A robot's head stands on a turning platform at the top of its neck shaft. From the axis, with y to the rear, the shaft's flange below is 50 mm across, with a 24 mm pilot 4 high and four M4 threads on a 41 mm circle at 45 degrees. Two posts above have M4 threads at (±27, ±14). A tube with a 125.5 mm bore slips over the platform, rests on its top, and is held by three evenly spaced radial M3 screws. A 6 x 22 mm spring pin at (0, 55) must hang 16 mm below as the end stop, and a 6 x 6 mm magnet sits at (0, -52). The drive can press the pin against its stop with 3 N m; 150 a year.

Everything meets this part in one plane, so it is a flat disc. I cut it by laser from 6 mm aluminium 6061 and machine only what must be exact: the reamed 24 mm pilot, the drilled holes and the rim's threads.

Three things settle the thickness. The stop pin needs 22 - 16 = 6 mm of grip, the magnet is 6 mm long and ends flush, and an M3 thread in the rim keeps 1.5 mm of metal above and below. At the stop the pin takes 3 / 0.055 = 55 N.

The disc is 125.1 mm across, 0.2 mm clear of the tube all round. Its three M3 threads are 6.5 mm deep and start from the x axis, at 0, 120 and 240 degrees. That keeps each one 30 degrees or more from the pin and the magnet, which lie near the rim. The eight M4 screws pass through 4.5 mm holes, so the posts can be set before tightening.

The model, in build123d:

```python
"""Turntable."""

import math
from build123d import *

CLEAR = {3: 3.4, 4: 4.5, 5: 5.5, 6: 6.6}
PLATE = 6
SHAFT_SCREWS = 41
SHAFT_PILOT = 24
SLEEVE_SEAT = 125.5
TABLE_RADIUS = SLEEVE_SEAT / 2 - 0.2
TABLE_THREAD = 6.5
STOP_RADIUS = 55
STOP_PIN = 6
LIMIT_RADIUS = 52
CHEEK_X = 23
CHEEK_THICK = 8
CHEEK_SCREWS = 28
LOW = (Align.CENTER, Align.CENTER, Align.MIN)


def polar(radius, angle):
    return radius * math.cos(math.radians(angle)), radius * math.sin(math.radians(angle))


def circle_of(diameter, count, start=0):
    return [polar(diameter / 2, start + 360 * k / count) for k in range(count)]


def grid(wide, high, at=(0, 0)):
    return [(at[0] + i * wide / 2, at[1] + j * high / 2) for i in (-1, 1) for j in (-1, 1)]


def rod(diameter, at, along, length):
    return Solid.make_cylinder(diameter / 2, length, Plane(at, z_dir=along))


def cheek_screws():
    return grid(2 * CHEEK_X + CHEEK_THICK, CHEEK_SCREWS)


def sleeve_screws():
    """They lie clear of the magnet and the stop pin."""
    return [Vector(x, y) for x, y in circle_of(2, 3)]


def turntable_holes():
    return {CLEAR[4]: [*circle_of(SHAFT_SCREWS, 4, 45), *cheek_screws()], STOP_PIN: [(0, STOP_RADIUS)], 6.1: [(0, -LIMIT_RADIUS)], SHAFT_PILOT: [(0, 0)]}


with BuildPart() as p:
    Cylinder(TABLE_RADIUS, PLATE, align=LOW)
    for d, spots in turntable_holes().items():
        with Locations(*spots):
            Hole(d / 2)
    add([rod(3, way * TABLE_RADIUS + Vector(0, 0, PLATE / 2), -way, TABLE_THREAD) for way in sleeve_screws()], mode=Mode.SUBTRACT)

result = p.part
```
